This frame rises 60 mm inside a mobile robot and carries the slewing ring on which a 600 kg rack turns. The datum is the ring's axis at its seat, x to the rear and z up.

The ring has a 340 mm bore and twelve M6 screws on a 362 mm circle. The gearbox that turns it hangs below at x -255, with a 60 mm pilot and four M6 screws on an 80 mm circle. Four lifting links run at y ±133, on M12 shoulder screws at x -175 and 155, z -38, and each pushes up with as much as 3.5 kN. Two 25 mm guide rods end at (192, ±70), each held by an M10 screw from above. A 76 mm square camera looks up through the centre from a strap at z -21, held at y ±62. A rubber ring round each guide rod, its top at z -46, takes the frame's landing. An M12 x 1 sensor at (-203, -54) finds the ring's home mark, a guard over the gearbox's pinion takes two M4 screws at (-255, ±47), and two cable anchors are held from below by M4 screws at (54, -1) and (-124, -45). Production is 400 a year, and weight matters.

Seat, lugs, sockets and bosses point in several directions, and 400 a year pays for a pattern. I sand-cast the frame in A356 and treat it to T6 before machining, since the alloy is soft as cast.

The base is a 12 mm plate. A ring-shaped rib under the 362 mm screw circle reaches 14 mm further down. It stiffens the seat and gives the M6 threads their depth. A spigot 2 mm high centres the ring, and seat and spigot are milled in one clamping.

The lugs hang beside the links. At the thinner pair, 3.5 kN acts 18.5 mm from the middle of a 34 x 21 mm root. That gives 26 MPa of bending and 5 of compression, against a yield of about 165.

Bosses of 48 mm hold the guide rods in 26 mm deep bores. The centre has an 86 mm square opening for the camera, and four 80 mm holes around it take out weight.

The model, in CadQuery:

```python
"""Lift frame. Here z counts from the floor, with the lift down: the ring's seat, the brief's datum, lies at z 250."""

import math
import cadquery as cq

HALF_L = 465
HALF_W = 315
DRAFT = 1
FOOT_GAP = 1
OPENING_D = 340
SPIGOT_H = 2
INNER_CIRCLE = 362
MODULE = 3
RING_TEETH = 150
PINION_TEETH = 20
TURN_PILOT = 60
TURN_CIRCLE = 80
STROKE = 60
SHAFT_X = (-240, 90)
SHAFT_Z = 120
LIFT_ARM = 70
LINK = 122
LUG_DX = 65
THICK = 20
THIN = 15
FLOAT = 0.5
BELL_Y = 151
GUIDE = (192, 70)
GUIDE_D = 25
GUIDE_Z = 190
BUFFER = (38, 6)
LINEAR_BUSH = (40, 50, 62, 8, 51)  # body, length, flange, its thickness, circle
LIFT_TOP, LIFT_T, RIB_Z, SOCKET_Z = 250, 12, 224, 230
LIFT_OUTLINE = [(-293, 44), (-202, 134), (-85, 203), (85, 203), (182, 134), (225, 85)]
GUIDE_WEB = [(176, 42), (198, 42), (194, 92), (170, 108), (144, 108)]
HOME_SENSOR = (-203, -54)
GUARD_PITCH = 94
READER, STRAP_Y = (76, 24), 62
PINION_X = -MODULE * (RING_TEETH + PINION_TEETH) / 2
PILOT_TOP, LIFT_UNDER = LIFT_TOP + SPIGOT_H, LIFT_TOP - LIFT_T
WELL_Z = PILOT_TOP + FOOT_GAP
STRAP_Z = WELL_Z - READER[1]
STEP = (THICK + THIN) / 2 + FLOAT
LUG_Y = BELL_Y - 2 * STEP
SWING = math.degrees(math.asin(STROKE / 2 / LIFT_ARM))
LUG_Z = SHAFT_Z - STROKE / 2 + math.sqrt(LINK ** 2 - (LUG_DX - LIFT_ARM * math.cos(math.radians(SWING))) ** 2)
BUSH_TOP = GUIDE_Z + LINEAR_BUSH[3]
SIDES = (-1, 1)
X, Y, Z = cq.Vector(1, 0, 0), cq.Vector(0, 1, 0), cq.Vector(0, 0, 1)
PITCH = {3: 0.5, 4: 0.7, 5: 0.8, 6: 1, 8: 1.25, 10: 1.5, 12: 1.75, 16: 2}


def tan(degrees):
    return math.tan(math.radians(degrees))


def polar(r, degrees, about=(0, 0)):
    return about[0] + r * math.cos(math.radians(degrees)), about[1] + r * math.sin(math.radians(degrees))


def outline(z, points, r, inset=0):
    area = sum(a[0] * b[1] - a[1] * b[0] for a, b in zip(points, points[1:] + points[:1]))
    wire = cq.Wire.makePolygon([(x, y, z) for x, y in (points if area > 0 else points[::-1])], close=True)
    if inset:
        wire = wire.offset2D(-inset, "intersection")[0]
    return wire.fillet2D(r - inset, wire.Vertices())


def both_sides(points):
    return [(x, -y) for x, y in points] + points[::-1]


def bore(at, along, d, depth, how="drill", through=True, sink=None):
    """The solids that cut one hole."""
    mouth = cq.Vector(*at)
    tools = [cq.Solid.makeCylinder(d / 2, depth + 1 + through, mouth - along, along)]
    if how == "tap" and not through:
        tools.append(cq.Solid.makeCylinder((d - PITCH[d]) / 2, depth + 2 * PITCH[d], mouth, along))
    if sink:
        tools.append(cq.Solid.makeCylinder(sink[0] / 2, sink[1] + 2, mouth - along * 2, along))
    return tools


def machine(body, bores):
    return body.cut(cq.Workplane("XY").newObject([tool for tools in bores for tool in tools]))


def circle_of(d, count, first=0, about=(0, 0)):
    return [polar(d / 2, first + 360 * k / count, about) for k in range(count)]


def grid(dx, dy, about=(0, 0)):
    return sorted({(about[0] + i * dx / 2, about[1] + k * dy / 2) for i in SIDES for k in SIDES})


def turned(points):
    return cq.Workplane("XZ").polyline(points).close().revolve(360, (0, 0, 0), (0, 1, 0))


def drafted(points, z0, z1, r):
    """A cast prism that narrows from z0 to z1."""
    return cq.Solid.makeLoft([outline(z, points, r, abs(z - z0) * tan(1.2 * DRAFT)) for z in (z0, z1)], True)


def rectangle(xs, ys):
    return [(xs[0], ys[0]), (xs[1], ys[0]), (xs[1], ys[1]), (xs[0], ys[1])]


def boss(at, d, z0, z1, draft=2 * DRAFT):
    height = abs(z1 - z0)
    return cq.Solid.makeCone(d / 2, d / 2 - height * tan(draft), height, cq.Vector(*at, z0), Z if z1 > z0 else -Z)


LOOP_X = 54
LOOP_Y = -12
ANCHOR_EAR = 11
ANCHORS = {  # at, along
    "loop head": (cq.Vector(LOOP_X, LOOP_Y, LIFT_UNDER), Y),
    "home sensor": (cq.Vector(-135, -45, LIFT_UNDER), X),
}


def anchor_holes():
    """Holes for cable anchors: blind in this frame."""
    return [bore((at + along * ANCHOR_EAR).toTuple(), Z, 4, 9, "tap", False) for at, along in ANCHORS.values()]


LIFT_TAIL = LIFT_OUTLINE[-1][0] - 2
LUGS, LUG_BACK = [(x + LUG_DX, s) for x in SHAFT_X for s in SIDES], (9, 1)
GUIDES = grid(0, 2 * GUIDE[1], (GUIDE[0], 0))
GUARD_TAPS = [bore((*at, LIFT_TOP), -Z, 4, LIFT_T, "tap") for at in grid(0, GUARD_PITCH, (PINION_X, 0))]
TURN_SCREWS = [bore((*at, LIFT_TOP), -Z, 6.6, LIFT_T, sink=(11, 6.2)) for at in circle_of(TURN_CIRCLE, 4, 45, (PINION_X, 0))]
LIFT_FIXTURE = [bore((*at, PILOT_TOP), -Z, 6.6, PILOT_TOP - LIFT_UNDER) for at in circle_of(300, 4)]  # tooling holes
LIFT_FRAME_HOLES = [
    *GUARD_TAPS,
    *[bore((*at, LIFT_TOP), -Z, 6, 14, "tap", False) for at in circle_of(INNER_CIRCLE, 12, 15)],
    *[bore((*at, LIFT_TOP), -Z, 11, LIFT_TOP - SOCKET_Z, sink=(18, 11)) for at in GUIDES],
    *[bore((*at, BUSH_TOP + BUFFER[1]), Z, GUIDE_D, SOCKET_Z - BUSH_TOP - BUFFER[1], "bore", False) for at in GUIDES],
    bore((PINION_X, 0, LIFT_TOP), -Z, TURN_PILOT, LIFT_T, "bore"),
    *TURN_SCREWS,
    *anchor_holes(),
    bore((*HOME_SENSOR, LIFT_TOP), -Z, 12, LIFT_T, "tap"),
    *[bore((0, s * STRAP_Y, STRAP_Z), Z, 5, 12, "tap", False) for s in SIDES],
    *[bore((x, s * (LUG_Y + THICK / 2), LUG_Z), Y * -s, 12, THICK + LUG_BACK[x > 0], "tap") for x, s in LUGS],
]


def lift_casting():
    body = cq.Workplane(obj=drafted(both_sides(LIFT_OUTLINE), PILOT_TOP, LIFT_UNDER, 14))
    mid, spread = INNER_CIRCLE / 2, (LIFT_UNDER - RIB_Z) * tan(4)
    body = body.union(turned([(mid - 8 - spread, LIFT_UNDER), (mid - 8, RIB_Z), (mid + 8, RIB_Z), (mid + 8 + spread, LIFT_UNDER)]))
    for at in GUIDES:
        body = body.union(boss(at, 48, LIFT_UNDER, BUSH_TOP + BUFFER[1]))
    for s in SIDES:
        body = body.union(drafted([(x, s * y) for x, y in GUIDE_WEB], LIFT_UNDER, RIB_Z, 3))
        body = body.union(boss((0, s * STRAP_Y), 20, LIFT_UNDER, STRAP_Z))
    for x, s in LUGS:
        ys = (s * (LUG_Y - THICK / 2 - LUG_BACK[x > 0]), s * (LUG_Y + THICK / 2 + 3))
        body = body.union(drafted(rectangle((x - 17, x + 17), ys), LIFT_UNDER, LUG_Z - 15, 2))
        body = body.cut(
            cq.Workplane("XY", origin=(x, s * (LUG_Y + THICK / 2 + 15), LIFT_UNDER))
            .rect(56, 30)
            .extrude(-50)
            .edges("|Z")
            .fillet(10)
        )
    well = (-READER[0] / 2 - 5, READER[0] / 2 + 5)
    body = body.cut(drafted(rectangle(well, well), LIFT_UNDER, PILOT_TOP + 3, 10))
    for at in circle_of(230, 4, 45):
        body = body.cut(boss(at, 80, LIFT_UNDER, PILOT_TOP + 3))
    return body


tail = (
    cq.Workplane("XY", origin=(LIFT_TAIL, 0, LIFT_UNDER))
    .box(HALF_L - LIFT_TAIL, 2 * HALF_W, PILOT_TOP - LIFT_UNDER, centered=(False, True, False))
)
frame = (
    lift_casting()
    .cut(turned(rectangle((OPENING_D / 2 - 0.05, HALF_L), (LIFT_TOP, PILOT_TOP + 1))))
    .cut(tail)
)

result = machine(frame, LIFT_FRAME_HOLES + LIFT_FIXTURE)
```
